The trip coil of a circuit breaker hangs in a welded sheet-steel bay, 128 mm wide, close behind the front cover, and needs a carrier that can go in from the front; 1,500 a year. Measured from the bay's right wall, the cover's inner face and the coil's top, the coil's axis is upright, 25 mm to the left and 24 mm back, and its flat back faces the cover 5 mm behind it, with two M4 threads 14 mm apart at 11 mm down and one on the axis at 29 mm down. Two more places with the same threads, 74 and 106 mm to the left, are wanted for further releases. Either wall has two holes for M4 screws from outside, 25 mm back and 11.4 and 29.4 mm down, and the coil kicks down with up to 70 N.

A bridge from wall to wall carries the coil and leaves the bay open behind it. I fold it as a U from 4 mm S235, 38 mm high, and zinc plate it.

The web lies 1 mm behind the cover, so the coil's screws must be sunk flush. Their 9 mm countersinks are 2.25 mm deep and would break through 2 mm sheet. All three places get the same three holes, so a further release needs no drilling.

The legs run 34 mm back. Their M4 threads are cut in the bracket itself, since the screws come from outside the bay and nuts inside would be hard to reach. These screws lie only 1 mm behind the coil's axis, so its 70 N kick hardly tips the bracket.

A welded bay varies in width. I make the bracket 127 mm wide, 1 mm less than the bay, and fill the gap with shims, so that the screws do not pull the walls in.

The model, in build123d:

```python
"""Coil bracket, placed as in the breaker: x runs to the right, y to the back, z up.

The bay's right wall is at x = -51, the cover's inner face at y = 7 and the coil's top at z = 203.4.
"""

import math
from build123d import *

LEFT = (-1, 0, 0)
FRONT = (0, -1, 0)
CUT = Mode.SUBTRACT


def polar(radius, angle, centre=(0, 0)):
    return (centre[0] + radius * math.cos(math.radians(angle)), centre[1] + radius * math.sin(math.radians(angle)))


def heading(a, b):
    return math.degrees(math.atan2(b[1] - a[1], b[0] - a[0])) % 360


SHIM_T = 0.5
FRAME_T = 4
PARTITION_X = (-183, -51, 45, 177)  # left faces
BAY = PARTITION_X[1] - PARTITION_X[0] - FRAME_T  # the second and the fourth bay are alike
BUTTON_X = 70
FLATS_X = (-202, -157, -125, -BUTTON_X)
YOKE_T = 4
YOKE_BACK = 19
YOKE_HOLES = [(-7, -11), (7, -11), (0, -29), (-7, -46), (7, -46)]
BRACKET_Y = 8
BRACKET_Z = (164, 202)
BRACKET_SCREWS = [(32, 174), (32, 192)]
TRIP_COIL, BRACKET_SINK = (-76, BRACKET_Y + YOKE_T + YOKE_BACK, 203.4), (4.5, 9)
BRACKET_HOLES = [(x + dx, BRACKET_Y, TRIP_COIL[2] + dz) for x in (TRIP_COIL[0], *FLATS_X[1:3]) for dx, dz in YOKE_HOLES[:3]]  # two more places, for overcurrent releases


def aim(at, way, x_dir=None):
    """The place of a round piece: its Z runs along way."""
    return Location(Plane(at, x_dir=x_dir, z_dir=way))


def outline(*corners):
    """A face through corners (x, y) or (x, y, radius)."""
    points, ends, edges = [Vector(*c[:2]) for c in corners], [], []
    for k, corner in enumerate(corners):
        here = points[k]
        if len(corner) < 3 or not corner[2]:
            ends.append((here, None, here))
            continue
        back, on = (points[k - 1] - here).normalized(), (points[(k + 1) % len(points)] - here).normalized()
        half = math.radians(back.get_angle(on)) / 2
        run = corner[2] / math.tan(half)
        ends.append((here + back * run, here + (back + on).normalized() * corner[2] * (1 / math.sin(half) - 1), here + on * run))
    for k, (first, middle, last) in enumerate(ends):
        if (first - ends[k - 1][2]).length > 1e-6:
            edges.append(Edge.make_line(ends[k - 1][2], first))
        if middle is not None:
            edges.append(Edge.make_three_point_arc(first, middle, last))
    face = Face(Wire(edges))
    return face if face.normal_at().Z > 0 else -face


def sheet_side(line, t, hand, radius):
    """The corners of the left (hand 1) or right side of a sheet that is bent along its middle line."""
    ways = [heading(a, b) for a, b in zip(line, line[1:])]
    corners = [polar(t / 2, ways[0] + 90 * hand, line[0])]
    for point, before, after in zip(line[1:], ways, ways[1:]):
        turn = (after - before + 180) % 360 - 180
        corners.append((*polar(t / 2 / math.cos(math.radians(turn / 2)), before + turn / 2 + 90 * hand, point), radius if turn * hand > 0 else radius + t))
    return corners + [polar(t / 2, ways[-1] + 90 * hand, line[-1])]


def folded(t, *line, radius=None):
    """The section of a bent sheet; the inside radius is one thickness unless given."""
    return outline(*sheet_side(line, t, 1, radius or t), *sheet_side(line, t, -1, radius or t)[::-1])


def drill(d, depth, way, *points):
    """Holes in the piece in hand, from each point along way."""
    add([Solid.make_cylinder(d / 2, depth, Plane(p, z_dir=way)) for p in points], mode=CUT)


def coil_bracket_blank():
    left, right, web = PARTITION_X[1] - BAY + SHIM_T + YOKE_T / 2, PARTITION_X[1] - SHIM_T - YOKE_T / 2, BRACKET_Y + YOKE_T / 2
    with BuildPart() as blank:
        with BuildSketch(Plane.XY.offset(BRACKET_Z[0])):
            add(folded(YOKE_T, (left, 42), (left, web), (right, web), (right, 42)))
        extrude(amount=BRACKET_Z[1] - BRACKET_Z[0])
        drill(4, BAY, LEFT, *[(PARTITION_X[1], *p) for p in BRACKET_SCREWS])
    return blank.part


with BuildPart() as bracket:
    add(coil_bracket_blank())
    with Locations(*[aim(p, FRONT) for p in BRACKET_HOLES]):
        CounterSinkHole(BRACKET_SINK[0] / 2, BRACKET_SINK[1] / 2, depth=YOKE_T, counter_sink_angle=90)

result = bracket.part
```
